A needle winds 0.78 mm enamelled wire tightly round 24 steel teeth, and at the rear end of the motor something must stop that wire from touching the punched edges or slipping into the 62 mm bore. The tooth stems are 3.8 mm wide, 15° apart, and run from 31.9 to 40.07 mm from the axis. Film liners, 0.15 mm thick, stand 0.5 mm out of the slots and have to be kept from sliding out. For location there are six holes in the core's end face, 1.2 mm wide and 1.5 mm long along the radius, on teeth 60° apart at a 40.1 mm radius. The piece enters through an 82.2 mm opening and is later buried in resin of that diameter. The winding reaches 110 °C; 5,000 are needed yearly.

Twenty-four small shapes on one ring call for injection moulding. PPS-GF40 withstands 110 °C and stays stiff in thin walls.

Each tooth is covered by a half-round finger. Its radius of 2.05 mm is half the stem plus one liner, so the wire passes from liner to finger with hardly a step. The finger overhangs the liners' ends, with 0.1 mm to spare, and shuts them in.

A guard 0.9 mm thick and 3 mm high stands at the bore end of each finger, with its inner face 0.7 mm outside the bore. Behind the coils a ring, 81.75 mm outside and 80 mm inside, ties the fingers together and passes the opening with 0.22 mm a side.

Six chamfered pegs, 1.1 mm in diameter and 1.5 mm long, locate the cap. Two gate pockets, 0.5 mm deep, keep the trimmed stubs off the opening; a pad behind each keeps up the ring's wall.

CAD program (build123d, mm):

```python
"""Rear cap."""

import functools
import math
from build123d import *

TEETH = 24
TOOTH_PITCH = 360 / TEETH
STEM_W = 3.8
TIP_BACK = 31.9  # from the axis along a tooth, to the back of its tip
KEY_HOLES, KEY_HOLE_W, KEY_R = 6, 1.2, 40.1  # in the roots of teeth, for the stacking pins and then the caps' pegs
LINER_T = 0.15
LINER_CUFF = 0.5  # past each end of the stack, into the caps
CAP_D, CAP_BORE_D = 81.75, 80  # the ring behind the coils
CAP_H = 3  # of the ring and the guards
CAP_DRAFT = 0.5  # degrees
CAP_WALL = (CAP_D - CAP_BORE_D) / 2
CAP_PLAY = 0.05  # a side, at the liners and the pegs
REBATE = LINER_CUFF + 0.1  # takes the liners' cuffs
FORMER_R = STEM_W / 2 + LINER_T  # the half-round back of a finger, flush with the liners
FORMER_Z = 0.15  # its centre over the stack
GUARD_AT, GUARD_T, GUARD_W = 32.15, 0.9, 5.7  # keeps the end turns from the bore
PEG_L, PEG_LEAD_IN = 1.5, 0.3
GATE_ANGLES = (90, 270)  # over two slots
GATE_POCKET_W, GATE_POCKET_DEPTH = 2.3, 0.5  # keeps a gate's stub inside the ring's outline, clear of the 82.2 mm opening and under the resin
GATE_AT = CAP_D / 2 - GATE_POCKET_DEPTH
GATE_PAD_W = 3  # stands between two coils, and keeps the ring's wall behind a pocket
GATE_FLANK, GATE_FLARE = 45, 1  # degrees, and the length along the radius, of the sides of pad and pocket


def ring_places(radius, angles):
    return [Rot(0, 0, angle) * Pos(radius, 0) for angle in angles]


def tooth_angles(count):
    """That many teeth, evenly spaced."""
    return [TOOTH_PITCH / 2 + k * 360 / count for k in range(count)]


def cap_finger():
    """Covers the end of the tooth along +X: a foot between the liners' cuffs, and a half-round former that overhangs them and carries the end turns."""
    with BuildPart() as finger:
        with BuildSketch(Plane.YZ.offset(TIP_BACK)):
            with Locations((0, FORMER_Z)):
                Circle(FORMER_R)
            with Locations((0, REBATE)):
                Rectangle(2 * STEM_W, STEM_W, align=(Align.CENTER, Align.MAX), mode=Mode.SUBTRACT)
                Rectangle(STEM_W - 2 * CAP_PLAY, REBATE, align=(Align.CENTER, Align.MAX))
        extrude(amount=KEY_R + KEY_HOLE_W / 2 - TIP_BACK)
    return finger.part


def cap_upstand(at, thick, wide, height):
    """A drafted wall that stands across +X."""
    with BuildPart() as upstand:
        with BuildSketch(Plane.XY.offset(REBATE)):
            with Locations((at, 0)):
                Rectangle(thick, wide)
        extrude(amount=height - REBATE, taper=CAP_DRAFT)
    return upstand.part


def gate_wedge(at, wide, draft):
    """A wedge as high as the ring. Its narrow face stands across +X, and its sides flare outward."""
    with BuildPart() as wedge:
        with BuildSketch(Plane.XY.offset(REBATE)):
            with Locations((at, 0)):
                Trapezoid(wide + 2 * GATE_FLARE / math.tan(math.radians(GATE_FLANK)), GATE_FLARE, GATE_FLANK, rotation=90, align=(Align.CENTER, Align.MAX))
        extrude(amount=CAP_H - REBATE, taper=draft)
    return wedge.part


@functools.cache
def make_rear_cap():
    """Insulates and rounds the ends of the teeth, and shuts the liners in. It is pegged to the stack, and its ring stands clear of the liners' cuffs"""
    with BuildPart() as cap:
        with Locations(*ring_places(KEY_R, tooth_angles(KEY_HOLES))):
            Cylinder(KEY_HOLE_W / 2 - CAP_PLAY, PEG_L, align=(Align.CENTER, Align.CENTER, Align.MAX))
        chamfer(cap.edges().group_by(Axis.Z)[0], PEG_LEAD_IN)
        with Locations(*ring_places(0, tooth_angles(TEETH))):
            add(cap_finger())
            add(cap_upstand(GUARD_AT, GUARD_T, GUARD_W, CAP_H))
        with BuildSketch(Plane.XZ):
            with Locations(((CAP_D + CAP_BORE_D) / 4, REBATE)):
                Trapezoid(CAP_WALL, CAP_H - REBATE, 90 - CAP_DRAFT, align=(Align.CENTER, Align.MIN))
        revolve(axis=Axis.Z)
        with Locations(*ring_places(0, GATE_ANGLES)):
            add(gate_wedge(GATE_AT - CAP_WALL, GATE_PAD_W, CAP_DRAFT))
            add(gate_wedge(GATE_AT, GATE_POCKET_W, -CAP_DRAFT), mode=Mode.SUBTRACT)
    return cap.part


result = make_rear_cap()
```
